For the first pull on a cork, the handle needs a prop that takes the bottle's lip about 36 mm from the pivot and then moves clear. The user pushes it in by 9° with a finger and a spring returns it. It should also lift standard 26 mm crown caps, about 29 mm across on the bottle.

Origin at the pivot, tool closed, x toward the tail, y toward the handle, z from the middle plane:
- A rivet, 2.9 mm in front, with a 2.2 mm tail fixed in this part at the back.
- A longer lever inside this one: ears out to z = ±3.95, arms out to ±5.1 from x = 13.5 to 36, with lower edges at y = -3.3. They stop the push.
- That lever's web, inner face at y = -9.2 from x = 41.8, is the stop for the return.
- The return spring's wire presses on y = -9.2 at x = 17 to 19.

Lip load is up to 230 N. Keep within 15 mm width and above y = -15. Wine-wet. Quantity 100,000 a year.

The part has to straddle another lever, so it is a channel, folded from 1 mm strip of 420 stainless in a progressive die and hardened. It is 13 mm wide, which leaves 0.4 mm beside the inner lever's arms. Near the pivot the walls step in 1.15 mm to ears that keep the same gap. Each wall takes 115 N, and the step bends it to about 107 MPa.

The walls' ends at x = 36 are the notch. A 9° push moves it 36 x sin 9° = 5.6 mm toward the neck, until the web lands on the inner lever's arms. For the return stop, a 6 mm tongue runs on from the web through a loop 2.3 mm deep and reaches x = 45, inside the longer lever's web.

The gap between ears and web forms a hook for crown caps. An arrow coined 0.15 mm deep in each wall shows which way to push. The front hole is 3.0 mm, and the back one 2.2 mm, so the rivet's tail fills it.

CAD program (FreeCAD, mm):

```python
"""Short lever."""

import FreeCAD as App
import Part
from FreeCAD import Vector
from math import cos, radians, sin, tan

CORE_T = 2.5
LINER_T = 1.2
MID = 6.5  # half the handle
STEEL = CORE_T / 2 + LINER_T
WAVE_HIGH = 0.5
BUSH_BORE = 3.0
TAIL_D = 2.2
SHEET_T = 1.0
BEND_R = 1.5
LEVER_GAP = 0.4
LEVER_HALF = MID
WEB_Y = -10.2
WALL_Y, MIDDLE_R, STEP = WEB_Y + SHEET_T + BEND_R, BEND_R + SHEET_T / 2, SHEET_T + LEVER_GAP
EAR_Z = STEEL + WAVE_HIGH + SHEET_T  # outside of the long lever's ears
EAR_STEP = LEVER_HALF - STEP - EAR_Z
SHORT_WEB = (11.7, 33.3)
SHORT_JOGGLES = [(11.3, EAR_STEP, 12)]  # where each starts, how far in it steps, its angle
SHORT_WALL = [(SHORT_WEB[0], WALL_Y, 0), (SHORT_WEB[0], -3.3, 2), (6.5, -3.1, 5), (0.5, -5.9, 4), (-5.4, -4.5, 4.5), (-5.4, 5, 5), (11, 4.2, 20),
              (36.5, 3.7, 1), (34.8, -6, 3), (SHORT_WEB[1], WALL_Y, 0)]
LOOP_ANGLE, LOOP_DEPTH = 50, 2.3
TONGUE_W, TONGUE_END = 6, 45
SHORT_HOLES = (BUSH_BORE, TAIL_D)  # the rivet's tail fills the back one
ARROW_X, ARROW, ARROW_LINE, ARROW_DEPTH = 24.8, [(0, 2.5), (4, -2.4), (1.5, -2.4), (1.5, -6.4)], 0.5, 0.15


def outline(corners):
    """The line through corners (x, y, radius), with sharp ends."""
    points = [Vector(x, y, 0) for x, y, _ in corners]
    edges = []
    last = points[0]
    for i in range(1, len(corners) - 1):
        corner, radius = points[i], corners[i][2]
        back = (points[i - 1] - corner).normalize()
        ahead = (points[i + 1] - corner).normalize()
        half = back.getAngle(ahead) / 2
        start = corner + back * (radius / tan(half))
        middle = corner + (back + ahead).normalize() * (radius / sin(half) - radius)
        end = corner + ahead * (radius / tan(half))
        edges += [Part.LineSegment(last, start).toShape(), Part.Arc(start, middle, end).toShape()]
        last = end
    edges.append(Part.LineSegment(last, points[-1]).toShape())
    return edges


def extrude_both(face, width):
    """A face in the XY plane, made into a solid with half its width on each side."""
    return face.translated(Vector(0, 0, -width / 2)).extrude(Vector(0, 0, width))


def band(points, width):
    """The lever strip, bent along a middle line with these corners."""
    line = Part.Wire(outline([(x, y, MIDDLE_R) for x, y in points]))
    edge = line.makeOffset2D(SHEET_T / 2).Wires[0]
    return extrude_both(Part.Face(edge), width)


def channel(wall, web, joggles, holes):
    """A web and two walls, which step inward toward the rivet; holes: in the front ear and the back one."""
    side_z = z = LEVER_HALF - SHEET_T / 2
    line = [(web[1] + 5, z)]
    for start, step, angle in joggles:
        x = start - MIDDLE_R * tan(radians(angle / 2))
        line += [(x, z), (x - step / tan(radians(angle)), z - step)]
        z -= step

    strip = band([*line, (-10, z)], -2 * WEB_Y)
    front = strip.rotated(Vector(0, 0, 0), Vector(1, 0, 0), 90)
    back = strip.rotated(Vector(0, 0, 0), Vector(1, 0, 0), -90)
    closing = Part.LineSegment(Vector(*wall[-1][:2], 0), Vector(*wall[0][:2], 0)).toShape()
    profile = extrude_both(Part.Face(Part.Wire(outline(wall) + [closing])), 4 * LEVER_HALF)
    walls = front.common(profile).fuse(back.common(profile))

    # web and its two folds
    below = Part.makeBox(200, 2 * LEVER_HALF, 4 * LEVER_HALF, Vector(-100, WALL_Y - 2 * LEVER_HALF, -2 * LEVER_HALF))
    web_y = WEB_Y + SHEET_T / 2
    folds = (
        band([(-side_z, 0), (-side_z, web_y), (side_z, web_y), (side_z, 0)], web[1] - web[0])
        .rotated(Vector(0, 0, 0), Vector(0, 1, 0), 90)
        .translated(Vector((web[0] + web[1]) / 2, 0, 0))
        .common(below)
    )

    lever = walls.fuse(folds)
    for hole, side in zip(holes, (1, -1)):
        lever = lever.cut(Part.makeCylinder(hole / 2, LEVER_HALF, Vector(0, 0, 0), Vector(0, 0, side)))
    return lever.removeSplitter()


lever = channel(SHORT_WALL, SHORT_WEB, SHORT_JOGGLES, SHORT_HOLES)

# loop and tongue
x, y = SHORT_WEB[1] + MIDDLE_R * tan(radians(LOOP_ANGLE / 2)), WEB_Y + SHEET_T / 2
dip, slope = LOOP_DEPTH + MIDDLE_R / cos(radians(LOOP_ANGLE)) - MIDDLE_R, tan(radians(LOOP_ANGLE))
tongue = band(
    [(x - 3, y), (x, y), (x + dip / slope, y - dip), (x + (2 * dip + SHEET_T) / slope, y + SHEET_T), (TONGUE_END + 1, y + SHEET_T)],
    TONGUE_W,
).cut(Part.makeBox(5, 50, 50, Vector(TONGUE_END, -25, -25)))
lever = lever.fuse(tongue).removeSplitter()

# arrows
arrow = [(-u, v) for u, v in ARROW] + ARROW[:0:-1]
arrow_face = Part.Face(Part.makePolygon([Vector(u, v, 0) for u, v in arrow + arrow[:1]]))
inside = arrow_face.makeOffset2D(-ARROW_LINE, 2)
groove = extrude_both(arrow_face.cut(inside), 2 * ARROW_DEPTH)
for side in (1, -1):
    lever = lever.cut(groove.translated(Vector(ARROW_X, 0, side * LEVER_HALF)))

result = lever.removeSplitter()
Part.show(result)
```
